The robot's elbow housing joins the elbow drive to the forearm and holds the wrist's gears. Origin on the elbow axis (y); x along the forearm, z up.
- Reducer: face y = 60, spigot 250 by 4 deep; 16 M16 at radius 105, ±8.5° and ±25.5° from each axis, on hardened washers 28 across and drawn to 70 kN each, no more.
- Elbow motor: face y = 15, spigot 114.3, four M12 on a 200 circle.
- Forearm: face x = 282, centred on z = 200; pilot 150, 12 M10 at radius 93.
- Wrist motor plate: face x = 120. Gears up to 84 mm across on (y, z) = (0, 200), (0, 332), (−132, 200), with idlers between them. Two wheels turn separately on the middle axis; a 65 mm hub reaches from the front one to the 80 mm bearing and turns with it.
- Bearings: 80 mm at x = 245–261 on (0, 200); 52 at 224–231 on the outer two axes; 32 at 228–237 on (0, 274), (−74, 200). A plate at x = 264, on four M5 at radius 49, presses a wave spring against the 80 mm one.
- A stop buffer meets it at radius 226, y = 108.
- Guards and brackets take M6.

The forearm hangs on with 2.8 kN m; the drive peaks at 10 kN m. Every kilogram loads the shoulder. 400 a year.

Two drives meet at right angles here, with a closed gear room between them, so I cast it in one piece. Sand casting with cores suits 400 a year. A356 aged to T6 weighs about 38% of iron, and the housing sits at the end of the lower arm.

A round wall, 45 mm thick, carries the reducer on one face and the motor on the other. The M16 screws sit in counterbores 20 deep, which leaves 25 mm under their heads.

The forearm's moment pulls on the corner between this wall and the gear case. It has a 12 mm radius and is solid between two gussets, 30 and 32 mm thick.

The gear room is three round pockets of radius 71.5, joined by passages and open towards the motor plate, so its core comes out that way. The outer bearings sit in its 12 mm floor and in bosses on it. A cast dog meets the stop buffer.

The hole behind the 80 mm bearing is cast at 64 mm and bored to 70 mm, in one setting with the bearing's seat. That leaves the 65 mm hub 2.5 mm all round. A 68 mm hole left as cast would leave it only 1.5 mm, and a sand core can shift that far.

The main machined faces have 2 to 3 mm of stock and are milled from four sides.

The model, in CadQuery:

```python
"""Elbow housing."""

import math
import cadquery as cq


def polar(r, angle, at=(0, 0)):
    return at[0] + r * math.cos(math.radians(angle)), at[1] + r * math.sin(math.radians(angle))


def ring(r, count, first=0.0, at=(0, 0)):
    return [polar(r, first + 360 * k / count, at) for k in range(count)]


def grid(us, vs):
    return [(u, v) for u in us for v in vs]


def oblong(u0, u1, v0, v1, r=0):
    return [(u0, v0, r), (u1, v0, r), (u1, v1, r), (u0, v1, r)]


def shifted(places, by):
    return [(p[0] + by[0], p[1] + by[1], *p[2:]) for p in places]


def rotated(places, angle, at=(0, 0)):
    return [(*polar(math.hypot(p[0], p[1]), math.degrees(math.atan2(p[1], p[0])) + angle, at), *p[2:]) for p in places]


def milled(d):
    return d + 0.02  # H7 for a bought h6 spigot; too large for the boring head, so finish-milled to a gauge


FOREARM_RISE = 200
LEAN = 56.5
DIP = 30
ELBOW_RANGE = (-220, 0)
OVERRUN = 1
STOCK = 3  # machining allowance on castings
LEAD = 0.8  # lead-in chamfer
BRACKET = 6
PITCH = {3: 0.5, 4: 0.7, 5: 0.8, 6: 1, 8: 1.25, 10: 1.5, 12: 1.75, 16: 2, 20: 2.5}
CLEAR = {3: 3.4, 4: 4.5, 5: 5.5, 6: 6.6, 8: 9, 10: 11, 12: 13.5, 16: 17.5, 20: 22}
MAIN_RV_CARRIER = 250
MAIN_RV_CARRIER_BOLTS = [polar(105, 90 * k + a) for k in range(4) for a in (-25.5, -8.5, 8.5, 25.5)]
CARRIER_SPOT = (29, 20)  # counterbore of a main carrier's screws
MAIN_MOTOR_SPIGOT, MAIN_MOTOR_BOLTS = 114.3, ring(100, 4, 45)
BEARINGS = {"6702": (15, 21, 4), "6802": (15, 24, 5), "6902": (15, 28, 7), "6002": (15, 32, 9), "6007": (35, 62, 14), "6808": (40, 52, 7), "6910": (50, 72, 12), "6010": (50, 80, 16), "6820": (100, 125, 13)}
# DIN 906: the 1:16 taper tightens in a parallel fine thread
PLUG_D, PLUG_LENGTH = 8, 8
LARGE_PLUG_D, LARGE_PLUG_PITCH = 16, 1.5
BUFFER_HEIGHT = 20
ZERO_D = 8
ELBOW_ZERO = polar(177, 165)
PILOT = 4  # depth of a carrier's pilot
SHROUD_R = 155
SHROUD_BORE = 280
MOTOR_WALL = 45
WALL_STOCK = 2
MOTOR_SPOT_D = 244
OUTLET_DEPTH = 11
ELBOW_FACE = 60
STOP_ANGLES = (176, 232)
LINE = (0, FOREARM_RISE)
MODULE = 2
ROLL_GEAR, ROLL_IDLER, ROLL_WHEEL = 24, 34, 40  # teeth
IDLER_STEP = MODULE * (ROLL_WHEEL + ROLL_IDLER) / 2
MOTOR_STEP = IDLER_STEP + MODULE * (ROLL_IDLER + ROLL_GEAR) / 2
IDLERS_AT, IDLER_BEARINGS, IDLER_LIP = [(0, FOREARM_RISE + IDLER_STEP), (-IDLER_STEP, FOREARM_RISE)], (112, 228), 28
ROLL_MOTOR_AT, BEND_MOTOR_AT = (0, FOREARM_RISE + MOTOR_STEP), (-MOTOR_STEP, FOREARM_RISE)
MOTOR_FACE, CASE_FACE, CASE_FLOOR, CASE_FRONT, NOSE_FACE = 100, 120, 228, 240, 282
GEAR_CASE = [(-214, 121, 14), (81, 121, 14), (81, 413, 14), (-81, 413, 14), (-81, 282, 14), (-214, 282, 14)]
CASE_SCREWS = [(72, 137), (72, 266), (72, 396), (-72, 396), (-205, 137), (-205, 264), (-73, 274), (-66, 128)]
ELBOW_SHROUD_Y, ELBOW_TOP = -25, 120
ELBOW_WEB = [(40, -140), (128, -86, 60), (274, 96, 10), (274, 130), (60, 130)]
GUSSET, GUSSET_Y = [(150, -48), (266, 100, 10), (266, 200), (88, 200), (88, 122), (150, 58, 110)], [(-48, -18), (44, 76)]
GUSSET_ROOT = [(140, ELBOW_FACE), (140, ELBOW_FACE + PILOT), (148, ELBOW_FACE + PILOT, 6), (148, GUSSET_Y[1][1]), (156, GUSSET_Y[1][1]), (156, ELBOW_FACE)]
GUSSET_ROOT_ANGLES = (-15, 60)
THROAT_R, THROAT_WEB = 12, [(148, 20), (148, 125), (90, 125), (90, 115)]
THROAT = [(-200, ELBOW_TOP), (70, ELBOW_TOP), (MOTOR_FACE, ELBOW_TOP - THROAT_R, 30), (CASE_FACE, ELBOW_TOP - THROAT_R, THROAT_R), (CASE_FACE, FOREARM_RISE), (-200, FOREARM_RISE)]
CASE_DOWELS, CASE_DOWEL = [(55, 266), (-66, 145)], (6, 24)
COUPLING_SCREW = 160
GEAR_BEARINGS = (113, 224)
GEAR_LIP = 48
GEAR_BOSS = 76
ELBOW_OUTLET, OUTLET_BOSS = 234.5, [(150, -26), (182, -13, 3), (182, 13, 3), (150, 26)]
ELBOW_DOG = rotated([(200, -BUFFER_HEIGHT, 3), (250, -BUFFER_HEIGHT, 6)], STOP_ANGLES[0] + LEAN + DIP + ELBOW_RANGE[0] - OVERRUN) + [(230, 150, 6), (230, 104, 6), (172, 104, 3)]
ELBOW_DOG_Y = 126
GEAR_ROOM_R, GEAR_WAY = 71.5, 44  # round each motor's axis, and half the width between them
CASE_PAD, CASE_PAD_TOP, CASE_HOLES = oblong(CASE_FACE + 4, 205, -64, 64, 8), GEAR_CASE[2][1] + 6, [(165, 393), (210, 393)]
CASE_PORTS = [((COUPLING_SCREW, 0), CASE_PAD_TOP, 1), ((205, -MOTOR_STEP), GEAR_CASE[0][1], -1)]
WING, WING_FACE, LUG_FACE = oblong(-245, 10, -12, 128, 10), 148, -208
ROLL_BEARING, NOSE_PILOT, NOSE_BOLTS = 245, 150, ring(93, 12, 15)
ROLL_FLOAT = 1  # behind the roll bearing's outer ring, so that the wave spring bears on the shafts and not on the seat's floor
NOSE_WALL = 264
ROLL_HUB_HOLE = 70  # round the roll wheel's 65 hub; bored in one setting with the roll bearing's seat
ROLL_RETAINER = (70, 112)
ROLL_RETAINER_SCREWS = ring(49, 4, 45)
TOP_GUARD = [(-157, 75), (-157, -98), (-127, -128), (240, -128)]
TOP_LEG = [(232, 87), (-151, 87), (-151, 40)]
LUG_SCREWS, WING_SCREWS, CARRIER_SCREWS = [(36, 12), (36, 58)], [(-228, 12), (-228, 58)], grid((-150, -110), (12, 90))
TOP_SCREWS = [(150, 364), (210, 364)]
CABLE_PLATE_SCREWS = [(190, 142), (190, 260)]
OUTRIGGER_X = (184, 240)
OUTRIGGER_PAD = 84
OUTRIGGER_SCREWS = grid((198, 222), (252, 280))
ACROSS = {"X": ("YZ", 1), "Y": ("XZ", -1), "Z": ("XY", 1)}  # the plane across an axis, and its normal's sense
ALONG = {"X": "YX", "Y": "XY", "Z": "XZ"}  # the plane of a turned section, with the axis as its y
ORIGIN = [(0, 0)]


def point(axis, at, t):
    return {"X": (t, at[0], at[1]), "Y": (at[0], t, at[1]), "Z": (at[0], at[1], t)}[axis]


def corners(outline):
    """Each corner as the start, middle and end of its arc; a sharp one three times the same."""
    found = []
    for before, here, after in zip(outline[-1:] + outline[:-1], outline, outline[1:] + outline[:1]):
        p, r = cq.Vector(*here[:2]), here[2] if len(here) > 2 else 0
        a, b = (cq.Vector(*before[:2]) - p).normalized(), (cq.Vector(*after[:2]) - p).normalized()
        half = math.acos(max(-1, min(1, a.dot(b)))) / 2
        found.append((p + a * (r / math.tan(half)), p + (a + b).normalized() * (r / math.sin(half) - r), p + b * (r / math.tan(half))) if r else (p, p, p))
    return found


def sketch(workplane, outline):
    """The closed wire of an outline on a workplane."""
    arcs = corners(outline)
    here = arcs[-1][2]
    path = workplane.moveTo(here.x, here.y)
    for start, middle, end in arcs:
        if (start - here).Length > 1e-6:
            path = path.lineTo(start.x, start.y)
        if (end - start).Length > 1e-6:
            path = path.threePointArc((middle.x, middle.y), (end.x, end.y))
        here = end
    return path.close()


def prism(axis, outline, start, end):
    """An outline extruded from start to end."""
    name, sense = ACROSS[axis]
    return sketch(cq.Workplane(name, origin=point(axis, (0, 0), start)), outline).extrude(sense * (end - start))


def turned(axis, section, places=ORIGIN):
    """A section revolved about the axis at each place."""
    body = sketch(cq.Workplane(ALONG[axis]), section).revolve(360, (0, 0, 0), (0, 1, 0))
    return cq.Workplane().newObject([body.translate(point(axis, at, 0)).val() for at in places])


def rod(axis, d, start, end, places=ORIGIN):
    name, sense = ACROSS[axis]
    return cq.Workplane(name, origin=point(axis, (0, 0), start)).pushPoints(places).circle(d / 2).extrude(sense * (end - start))


def boss(axis, d, root, top, places=ORIGIN):
    """A cast boss with draft, d across its top."""
    return turned(axis, [(0, root), (d / 2 + abs(top - root) / 25, root), (d / 2, top), (0, top)], places)


def seat(axis, d, mouth, floor, places=ORIGIN):
    """A bore with a lead-in at its mouth."""
    lead = math.copysign(LEAD, floor - mouth)
    return turned(axis, [(0, mouth), (d / 2 + LEAD, mouth), (d / 2, mouth + lead), (d / 2, floor), (0, floor)], places)


def tapped(axis, m, mouth, end, places=ORIGIN):
    """Blind threads from mouth to end; the tap drill goes two pitches further."""
    core, floor = round(m - PITCH[m] + 0.01, 1) / 2, end + math.copysign(2 * PITCH[m], end - mouth)
    return turned(axis, [(0, mouth), (m / 2, mouth), (m / 2, end), (core, end), (core, floor), (0, floor)], places)


def tipped(angle, body):
    """A feature drawn on +X, turned about Y toward +Z."""
    return body.rotate((0, 0, 0), (0, 1, 0), -angle)


def drilling(axis, m, mouth, thread_end, end, places, pitch=None):
    """What a tap drill and its tap take away."""
    core = round(m - (pitch or PITCH[m]) + 0.01, 1) / 2
    return turned(axis, [(0, mouth), (m / 2, mouth), (m / 2, thread_end), (core, thread_end), (core, end), (0, end + math.copysign(0.6 * core, end - mouth))], places)


def motor_wall(face, shroud, rim_r):
    """The cast shroud round a main motor, with the wall that carries the motor and the reducer's carrier."""
    floor, rim, pilot = face - MOTOR_WALL - WALL_STOCK, face + PILOT, MAIN_RV_CARRIER / 2 - STOCK
    return turned("Y", [(53, floor), (SHROUD_BORE / 2 - 2, floor, 8), (SHROUD_BORE / 2, shroud, 4), (SHROUD_R, shroud, 4), (SHROUD_R + 2, face - 50, 30), (rim_r, face - 16, 10), (rim_r, rim - 2), (rim_r - 2, rim),
                        (pilot, rim), (pilot - 3, face + WALL_STOCK), (53, face + WALL_STOCK)])


def motor_seat(body, face, outlet, outlet_r):
    """What is machined in that wall."""
    floor = face - MOTOR_WALL
    return (
        body.cut(rod("Y", MOTOR_SPOT_D, floor - STOCK, floor))
        .cut(seat("Y", milled(MAIN_RV_CARRIER), face + PILOT, face))
        .cut(seat("Y", milled(MAIN_MOTOR_SPIGOT), floor, face))
        .cut(rod("Y", CLEAR[16], floor, face, MAIN_RV_CARRIER_BOLTS))
        .cut(rod("Y", CARRIER_SPOT[0], floor, floor + CARRIER_SPOT[1], MAIN_RV_CARRIER_BOLTS))
        .cut(tapped("Y", 12, floor, floor + 24, MAIN_MOTOR_BOLTS))
        .cut(tipped(outlet, drilling("X", LARGE_PLUG_D, outlet_r, outlet_r - 22, 50, [(face - OUTLET_DEPTH, 0)], LARGE_PLUG_PITCH)))
    )


GEARED_MOTORS = [ROLL_MOTOR_AT, BEND_MOTOR_AT]
WRIST_MOTORS = [*GEARED_MOTORS, LINE]


def elbow_housing_casting():
    gusset_root = (
        sketch(cq.Workplane("XY"), GUSSET_ROOT)
        .revolve(GUSSET_ROOT_ANGLES[1] - GUSSET_ROOT_ANGLES[0], (0, 0, 0), (0, -1, 0))
        .rotate((0, 0, 0), (0, -1, 0), GUSSET_ROOT_ANGLES[0])
    )
    housing = (
        prism("Y", ELBOW_WEB, 26, ELBOW_FACE - 6).faces("|Y").edges().fillet(6)
        .union(prism("Y", GUSSET, *GUSSET_Y[0]))
        .union(prism("Y", GUSSET, *GUSSET_Y[1]))
        .union(prism("Y", THROAT_WEB, GUSSET_Y[0][1] - 1, GUSSET_Y[1][0]))
        .union(prism("X", WING, WING_FACE - 18, WING_FACE))
        .union(prism("X", oblong(18, 54, -4, 74, 8), -140, LUG_FACE))
        .cut(rod("Y", SHROUD_BORE + 8, ELBOW_SHROUD_Y + 6, ELBOW_FACE))
        .union(motor_wall(ELBOW_FACE, ELBOW_SHROUD_Y, SHROUD_R + 5))
        .union(gusset_root)
        .cut(prism("Y", THROAT, -100, 100))
        .cut(prism("Y", oblong(-82, 82, 100, 200), -100, ELBOW_FACE - MOTOR_WALL - WALL_STOCK))
        .union(prism("X", GEAR_CASE, CASE_FACE - STOCK, CASE_FRONT).faces(">X").edges().fillet(10))
        .union(turned("X", [(0, CASE_FLOOR + 5), (104, CASE_FLOOR + 5, 4), (104, NOSE_FACE + STOCK), (0, NOSE_FACE + STOCK)], [LINE]))
        .cut(prism("Z", oblong(200, CASE_FRONT + 3, GEAR_CASE[1][0] + 1, 120, 3), ELBOW_TOP, 300))
        .union(prism("Y", oblong(OUTRIGGER_X[0], OUTRIGGER_X[1] - 9, 238, 294, 6), 70, OUTRIGGER_PAD))
        .union(rod("Y", 24, TOP_GUARD[-1][1] + BRACKET / 2, TOP_LEG[0][1] - BRACKET / 2, TOP_SCREWS))
        .union(prism("Y", ELBOW_DOG, GUSSET_Y[1][1] - 4, ELBOW_DOG_Y).faces(">Y").edges().fillet(2))
        .union(tipped(ELBOW_OUTLET, prism("Y", OUTLET_BOSS, ELBOW_FACE + 1, 15)))
        .union(prism("Z", CASE_PAD, GEAR_CASE[2][1] - 1, CASE_PAD_TOP).faces(">Z").edges().fillet(3))
    )
    # gear room and nose
    housing = housing.cut(turned("X", [(0, CASE_FACE - STOCK), (GEAR_ROOM_R, CASE_FACE - STOCK), (GEAR_ROOM_R, CASE_FLOOR, 4), (0, CASE_FLOOR)], WRIST_MOTORS))
    for way in (oblong(-MOTOR_STEP, 0, -GEAR_WAY, GEAR_WAY), oblong(-GEAR_WAY, GEAR_WAY, 0, MOTOR_STEP)):
        housing = housing.cut(prism("X", shifted(way, LINE), CASE_FACE - STOCK, CASE_FLOOR))
    return (
        housing.union(boss("Z", 22, GEAR_CASE[0][1] + 2, GEAR_CASE[0][1] + PLUG_LENGTH + 5, [CASE_PORTS[1][0]]))
        .cut(turned("X", [(0, CASE_FLOOR - 5), (ROLL_HUB_HOLE / 2 - STOCK, CASE_FLOOR - 5), (ROLL_HUB_HOLE / 2 - STOCK, NOSE_WALL + STOCK), (68, NOSE_WALL + STOCK, 6), (70, NOSE_FACE + STOCK), (0, NOSE_FACE + STOCK)], [LINE]))
        .union(boss("X", GEAR_BOSS - 8, CASE_FLOOR + 1, GEAR_BEARINGS[1] - STOCK, GEARED_MOTORS))
    )


bearing, (_, gear_seat, width), (_, idler_seat, idler_width) = BEARINGS["6010"], BEARINGS["6808"], BEARINGS["6002"]
housing = (
    motor_seat(elbow_housing_casting(), ELBOW_FACE, ELBOW_OUTLET, OUTLET_BOSS[1][0])
    .cut(rod("Y", ZERO_D, 0, ELBOW_FACE, [ELBOW_ZERO]))
    .cut(rod("X", GEAR_BOSS, GEAR_BEARINGS[1] - STOCK, GEAR_BEARINGS[1], GEARED_MOTORS))
    .cut(seat("X", gear_seat, GEAR_BEARINGS[1], GEAR_BEARINGS[1] + width, GEARED_MOTORS))
    .cut(rod("X", GEAR_LIP, GEAR_BEARINGS[1], GEAR_BEARINGS[1] + width + 1, GEARED_MOTORS))
    .cut(seat("X", idler_seat, CASE_FLOOR, IDLER_BEARINGS[1] + idler_width, IDLERS_AT))
    .cut(rod("X", IDLER_LIP, CASE_FLOOR, IDLER_BEARINGS[1] + idler_width + 1, IDLERS_AT))
    .cut(tapped("Y", 8, GEAR_CASE[2][0], GEAR_CASE[2][0] - 14, CASE_HOLES))
    .cut(prism("X", oblong(-230, 100, ELBOW_TOP, 430), CASE_FACE - STOCK, CASE_FACE))
    .cut(tapped("X", 6, CASE_FACE, CASE_FACE + 17, CASE_SCREWS))
    .cut(rod("X", 220, NOSE_FACE, NOSE_FACE + STOCK, [LINE]))
    .cut(seat("X", NOSE_PILOT, NOSE_FACE, NOSE_FACE - 6, [LINE]))
    .cut(rod("X", ROLL_RETAINER[1] + 4, NOSE_WALL, NOSE_WALL + STOCK, [LINE]))
    .cut(seat("X", bearing[1], NOSE_WALL, ROLL_BEARING - ROLL_FLOAT, [LINE]))
    .cut(rod("X", ROLL_HUB_HOLE, CASE_FLOOR, ROLL_BEARING, [LINE]))
    .cut(tapped("X", 5, NOSE_WALL, NOSE_WALL - 12, shifted(ROLL_RETAINER_SCREWS, LINE)))
    .cut(rod("X", CASE_DOWEL[0], CASE_FACE, CASE_FACE + CASE_DOWEL[1] / 2, CASE_DOWELS))
    .cut(rod("X", CASE_DOWEL[0] - 0.3, CASE_FACE, CASE_FACE + CASE_DOWEL[1] / 2 + 2.5, CASE_DOWELS))
)
for at, face, way in CASE_PORTS:
    housing = housing.cut(rod("Z", PLUG_D, face, face - way * 20, [at]))
housing = (
    housing.cut(tapped("X", 10, NOSE_FACE, NOSE_FACE - 28, shifted(NOSE_BOLTS, LINE)))
    .cut(tapped("X", 6, LUG_FACE, LUG_FACE + 14, LUG_SCREWS))
    .cut(tapped("Y", 6, OUTRIGGER_PAD, OUTRIGGER_PAD - 15, OUTRIGGER_SCREWS))
    .cut(tapped("Y", 6, GEAR_CASE[0][0], GEAR_CASE[0][0] + 14, CABLE_PLATE_SCREWS))
    .cut(rod("X", 6, WING_FACE - 18, WING_FACE, WING_SCREWS + CARRIER_SCREWS))
)
for y, way in ((TOP_GUARD[-1][1] + BRACKET / 2, 1), (TOP_LEG[0][1] - BRACKET / 2, -1)):
    housing = housing.cut(tapped("Y", 6, y, y + way * 14, TOP_SCREWS))

result = housing
```
